A robot's upper arm holds two servos whose axes cross at right angles, 130 mm apart. Each half of the arm carries one servo, and the two identical halves meet midway, one turned by 90°. From that meeting plane the servo's axis is 65 mm up. Its case is 40 mm wide and 36 mm between its two mounting faces, and ends 17 mm above the plane. Both faces have M2.5 holes at heights 25 and 47, 17.3 mm either side of the middle, and a 31 mm round boss on the axis. The next link swings past 5.5 mm outside these faces. A lead must pass from one half to the other. Stall torque is 5.5 N m; make 24 a year.

A U of bent sheet grips both mounting faces and gives a flat web to join the halves. I use 1.5 mm 5052-H32, which bends tightly, with legs 36 mm apart inside and 42 mm wide. Sheet and button heads take about 3 of the 5.5 mm beside the next link.

The webs are bolted together by four M3 screws at ±10 mm round an 18 mm hole for the lead. The other half's servo, when stalled, pulls on one leg with 5,500 / 37.5 = 147 N. Over the 8.75 mm from leg to screws, that bends the web to about 100 MPa through its holes, well below yield.

The legs end at 51 mm, 4 mm past the upper case holes, with a shallow arc that clears the boss. A 34 × 26 mm window in each leg leaves 8 mm strips at the edges, where the case screws sit.

CAD program (CadQuery, mm):

```python
"""Arm link. Half an upper arm. Two stand web to web, crossed: one holds the shoulder roll servo, the other the elbow's."""

import cadquery as cq

UPPER_ARM = 130
THIN = 1.5
CLEAR = {2.5: 2.7, 3: 3.2}


class MEDIUM:
    """Output along +z, case along +x, origin on the axis in the middle of the case."""
    width = 40
    ledge = 18  # middle to the faces with the case holes
    rows = (-4, 18, 40)  # case holes, along the case
    track = 34.6  # and across it
    horn = 28


BOSS_RELIEF = 2
ARM_LINK_SCREWS = 10
ARM_LINK_HOLE = 18

AHEAD = (1, 0, 0)

reach, half = UPPER_ARM / 2, MEDIUM.width / 2 + 1
along_case = cq.Plane((0, 0, reach), (0, 0, -1), AHEAD)
spots = [(x, y * MEDIUM.track / 2) for x in MEDIUM.rows[1:] for y in (-1, 1)]

# The edge view of a U whose web lies on z = 0
depth = reach - 14
inner, outer = MEDIUM.ledge, MEDIUM.ledge + THIN
radius = THIN
bend = radius + THIN
link = (
    cq.Workplane("XZ")
    .moveTo(-outer, depth)
    .lineTo(-outer, bend)
    .tangentArcPoint((-outer + bend, 0), relative=False)
    .lineTo(outer - bend, 0)
    .tangentArcPoint((outer, bend), relative=False)
    .lineTo(outer, depth)
    .lineTo(inner, depth)
    .lineTo(inner, bend)
    .tangentArcPoint((inner - radius, THIN), relative=False)
    .lineTo(-inner + radius, THIN)
    .tangentArcPoint((-inner, bend), relative=False)
    .lineTo(-inner, depth)
    .close()
    .extrude(half, both=True)
)

# Boss relief and case holes, through both legs
holes = (
    cq.Workplane(along_case)
    .circle(MEDIUM.horn / 2 + BOSS_RELIEF)
    .pushPoints(spots)
    .circle(CLEAR[2.5] / 2)
    .extrude(half + 1, both=True)
)
window = (
    cq.Workplane(along_case)
    .center(38, 0)
    .rect(34, 26)
    .extrude(half + 1, both=True)
    .edges("|X")
    .fillet(5)
)

# Web holes
web_holes = (
    cq.Workplane("XY")
    .circle(ARM_LINK_HOLE / 2)
    .rarray(2 * ARM_LINK_SCREWS, 2 * ARM_LINK_SCREWS, 2, 2)
    .circle(CLEAR[3] / 2)
    .extrude(THIN)
)

result = link.cut(holes).cut(window).cut(web_holes)
```
